One shaft under the seat of a folding wheelchair ties three things together: the seat, the two struts that carry its front, and the two links that swing the rear leg out.

Distances from the chair's centre plane, the same on both sides: the links' bushes sit at 68 to 77 mm, the struts' at 150 to 159 mm, all with a 12 mm bore. Two lugs of the seat, with 12.2 mm holes, stand at 159.5 to 167.5 mm. Spacers between the links and struts are already planned. The shaft is pushed in from one side and must not wander out.

Take 600 N from each link, both the same way, while someone pulls the chair open hard. It lives under the seat, in damp and road salt.

The links pull well inboard of the lugs that hold the shaft, so it works as a beam. From the middle of a link to the middle of a lug is 91 mm: 600 N × 91 mm = 55 N·m. On an 11.95 mm bar, with a modulus of 167 mm³, that is 327 MPa. Plain carbon steel would be near its limit, so I use 42CrMo4.

The diameter is 11.95 mm, which leaves 0.05 mm in the bushes. The length is 335 mm, from outer face to outer face of the lugs.

Both ends are chamfered by 0.5 mm, for threading through the row of bushes, and tapped M8, 16 mm deep. A button-head screw in each end is wider than the lug's hole and keeps the shaft in place, with no grooves to weaken it. The rest is bright bar, zinc-coated.

The model, in build123d:

```python
"""Seat shaft."""

from build123d import *

SIDES = (-1, 1)  # left, right
CUT = Mode.SUBTRACT
HOOP_D = 19
HOOP_Y = 177


def rounded(*corners):
    """A face through corners (x, y) or (x, y, radius)."""
    with BuildSketch() as face:
        Polygon(*[c[:2] for c in corners], align=None)
        for corner in corners:
            if len(corner) > 2:
                fillet(face.vertices().sort_by_distance((*corner[:2], 0))[0], corner[2])
    return face.sketch


def turned(section, mode=Mode.ADD):
    revolve(Plane.XZ * rounded(*section), Axis.Z, mode=mode)


def hole(point, way, d, depth, **work):
    """A hole of finished size d; work: tap (the thread's depth), sink (a countersink's diameter), ream or flat."""
    return {"at": Vector(point), "along": Vector(way).normalized(), "d": d, "depth": depth, **work}


PITCH = {3: 0.5, 4: 0.7, 5: 0.8, 6: 1, 8: 1.25, 10: 1.5}


def drill(holes):
    for h in holes:
        mouth = Plane(h["at"] - h["along"] * 0.01, z_dir=h["along"])
        core = (h["d"] - PITCH[h["d"]] if "tap" in h else h["d"]) / 2
        point = 0 if h.get("flat") else 0.6 * core
        thread = [(h["d"] / 2, 0), (h["d"] / 2, h["tap"]), (core, h["tap"])] if "tap" in h else [(core, 0)]
        sink = [(h["sink"] / 2, 0), (core, h["sink"] / 2 - core)] if "sink" in h else thread
        section = rounded((0, 0), *sink, (core, h["depth"]), (0, h["depth"] + point))
        revolve(Location(mouth) * (Plane.XZ * section), Axis(mouth.origin, mouth.z_dir), mode=CUT)


def shaft_section(d, half):
    return [(d / 2 - 0.5, -half), (d / 2, 0.5 - half), (d / 2, half - 0.5), (d / 2 - 0.5, half)]


def end_holes(half, thread):
    return [hole((0, 0, s * half), (0, 0, -s), thread, 2 * thread + 4, tap=2 * thread) for s in SIDES]


def tapped_shaft(d, half, thread):
    with BuildPart() as shaft:
        turned([(0, -half), *shaft_section(d, half), (0, half)])
        drill(end_holes(half, thread))
    return shaft.part


SEAT_SHAFT_SIZE = (11.95, HOOP_Y - HOOP_D / 2, 8)

result = tapped_shaft(*SEAT_SHAFT_SIZE)
```
